The lid hinge of an autoclave needs two cross shafts, and one design should serve both places. Distances are from the shaft's middle.

- As pivot, it passes 12 mm holes in a fixed bracket, 66 to 69 mm out, and 12 mm plastic bearings in the lid arm, whose cheeks lie 70.5 to 73.5 mm out. Spring coils on it press with 760 N, evenly spread.
- As crossbar, it sits in 12 mm holes in the same cheeks. With the lid shut, two balance springs push on it with 285 N each, 6 mm to the left and 57 mm to the right.
- With the lid fully open, the crossbar lands on two stops, 66 to 69 mm out, with up to 440 N each.
- Both go in from the side once the lid is in place, must not wander endways, and come out for service.
- Condensate runs over them.
- 3,000 a year.

The pivot bends most, so it sets the size. The coils' 760 N, spread over 135 mm, give 760 × 135 / 8 = 12.8 N·m. On an 11.9 mm shaft that is 78 MPa, about a third of what 303 stainless yields at. As crossbar it bends slightly less. The stops lie close beside the cheeks and add little bending.

The diameter is 11.9 mm for the 12 mm holes, so the shaft slides in by hand and the lid turns freely. It is ground after turning, since the plastic bearings run on it.

With a head at one end it would still go in from the side, but it would have to be turned down from thicker bar. Instead each end has a groove for a bought E-clip, 9 mm across at the bottom and 1.3 mm wide for a 1.1 mm clip. The grooves begin 74 mm out, just beyond the arm, so they never weaken a loaded section. The shaft is 158 mm long and the same at both ends, so it can't be fitted the wrong way round. 303 cuts well and resists the condensate.

The part in build123d (millimetres):

```python
"""Hinge shaft."""

from build123d import *

PIN_PLAY = 0.1
SHAFT_D, CLIP_D, CLIP_T, CLIP_X = 12, 9, 1.1, 74
GROOVE_W, SHAFT_END = CLIP_T + 0.2, CLIP_X + 5


def turned(*profile):
    with BuildSketch(Plane.XZ) as section:
        Polygon(*profile, align=None)
    revolve(section.sketch, Axis.Z)


r = (SHAFT_D - PIN_PLAY) / 2
half = [(r, CLIP_X), (CLIP_D / 2, CLIP_X), (CLIP_D / 2, CLIP_X + GROOVE_W), (r, CLIP_X + GROOVE_W),
        (r, SHAFT_END - 0.5), (r - 0.5, SHAFT_END), (0, SHAFT_END)]
with BuildPart() as shaft:
    turned(*[(x, -z) for x, z in half[::-1]], *half)

result = shaft.part
```
